- Right wall of a battery box that hangs under a drone. Datum: drone centre for x, which runs to the back, and the top of the box's floor for height.
- The wall fills x = -133.5 to 114.5 and stands between the floor and the body plate, 136.5 mm above it.
- The body plate has slots of 9.2 x 1.7 mm at x = -50 and 30.
- Metal blocks inside take M3 screws at height 3.5 (x = -120, -76, 56) and 133 (x = -100, 80).
- A door 1.5 mm thick shuts against the front edge. Its edge has a notch 17 mm high, centred at height 68.5, which ends 0.1 mm inside this wall's inner face.
- The latch's keeper takes M2 screws at x = -129 and -123, height 68.5. It pulls the wall towards the door's middle.
- It carries half of a 10 kg payload and 7.5 kg of batteries: 86 N at rest.
- Outdoors; 300 a year.

The 86 N hangs in the plane of the wall, where a thin sheet is strong, so 1.5 mm phenolic laminate is enough. It is routed in one pass with its holes.

The latch is different: it pulls the wall sideways at a free front edge, where the sheet would bend inward. I therefore let a tongue stand out from that edge, 12 mm high and 3 mm long. It passes through the door's notch and, after 0.1 mm, leans on the door, which props the wall. The notch leaves 2.5 mm above and below it, so the tongue does not catch as the door shuts.

Two tabs 8 mm wide locate the top edge in the body plate. Their corners are cut to lead them in. Small round reliefs beside each tab let the edge seat fully, since the cutter cannot leave a sharp inside corner.

Five M3 holes fix the wall to its blocks, and two of 2.2 mm take the keeper.

CAD program (CadQuery, mm):

```python
"""Box right."""

import cadquery as cq

PANEL = 1.5
M3_CLEAR = 3.2
M2_CLEAR = 2.2
TAB_W, TAB_H, TAB_LEAD, TAB_RELIEF = 8, 1.9, 0.8, 1.1  # tabs, their cut corners, and the cutter's relief beside each
BOX_H = 138
BOX_FRONT = -133.5
BOX_BACK = 114.5
BOX_WALL_H = BOX_H - PANEL
BOX_TABS_Y = (-50, 30)
BLOCK_H = 7
BLOCK_PITCH = 8
TOP_BLOCKS_Y = (-100, 80)
DOOR_BLOCK_Y = -120  # the floor's first blocks, just inside the door
DOOR_Y = BOX_FRONT - PANEL
LATCH_Y = DOOR_Y - 6
LATCH_H = 70
KEEPER_SCREWS = (12, 18)
TONGUE_W = 12
TONGUE_L = 3
FRONT_POST_Y, BACK_POST_Y = -80, 60
FLOOR_BLOCKS_Y = (DOOR_BLOCK_Y, FRONT_POST_Y + BLOCK_PITCH / 2, BACK_POST_Y - BLOCK_PITCH / 2)
BLOCK_ROWS = {BLOCK_H / 2: FLOOR_BLOCKS_Y, BOX_WALL_H - BLOCK_H / 2: TOP_BLOCKS_Y}


def tabbed(x0, x1, height, top_tabs):
    """A panel standing on y = 0, with tabs and the cutter's reliefs beside them."""
    w = TAB_W / 2
    panel = cq.Workplane("XY").moveTo(x0, 0).lineTo(x1, 0).lineTo(x1, height)
    for x in sorted(top_tabs, reverse=True):
        panel = (
            panel.lineTo(x + w + 2 * TAB_RELIEF, height)
            .threePointArc((x + w + TAB_RELIEF, height - TAB_RELIEF), (x + w, height))
            .lineTo(x + w, height + TAB_H - TAB_LEAD)
            .lineTo(x + w - TAB_LEAD, height + TAB_H)
            .lineTo(x - w + TAB_LEAD, height + TAB_H)
            .lineTo(x - w, height + TAB_H - TAB_LEAD)
            .lineTo(x - w, height)
            .threePointArc((x - w - TAB_RELIEF, height - TAB_RELIEF), (x - w - 2 * TAB_RELIEF, height))
        )
    return panel.lineTo(x0, height).close()


def box_side(small_holes, diameter):
    """x runs from the door to the back, y up from the floor."""
    return (
        tabbed(BOX_FRONT, BOX_BACK, BOX_WALL_H, BOX_TABS_Y)
        .extrude(PANEL)
        .faces(">Z")
        .workplane(origin=(0, 0, 0))
        .pushPoints([(y, z) for z, row in BLOCK_ROWS.items() for y in row])
        .hole(M3_CLEAR)
        .faces(">Z")
        .workplane(origin=(0, 0, 0))
        .pushPoints(small_holes)
        .hole(diameter)
    )


tongue_y = LATCH_H - PANEL
tongue = (
    cq.Workplane("XY", origin=(BOX_FRONT - TONGUE_L, tongue_y, 0))
    .box(TONGUE_L + 1, TONGUE_W, PANEL, centered=(False, True, False))
    .edges("|Z")
    .edges("<X")
    .fillet(1)
)
tongue_root = cq.selectors.BoxSelector(
    (BOX_FRONT - 0.1, tongue_y - TONGUE_W / 2 - 0.1, -1),
    (BOX_FRONT + 0.1, tongue_y + TONGUE_W / 2 + 0.1, PANEL + 1),
)
side = (
    box_side([(LATCH_Y + y, LATCH_H - PANEL) for y in KEEPER_SCREWS], M2_CLEAR)
    .union(tongue)
    .edges("|Z")
    .edges(tongue_root)
    .fillet(TAB_RELIEF)
)

result = side
```
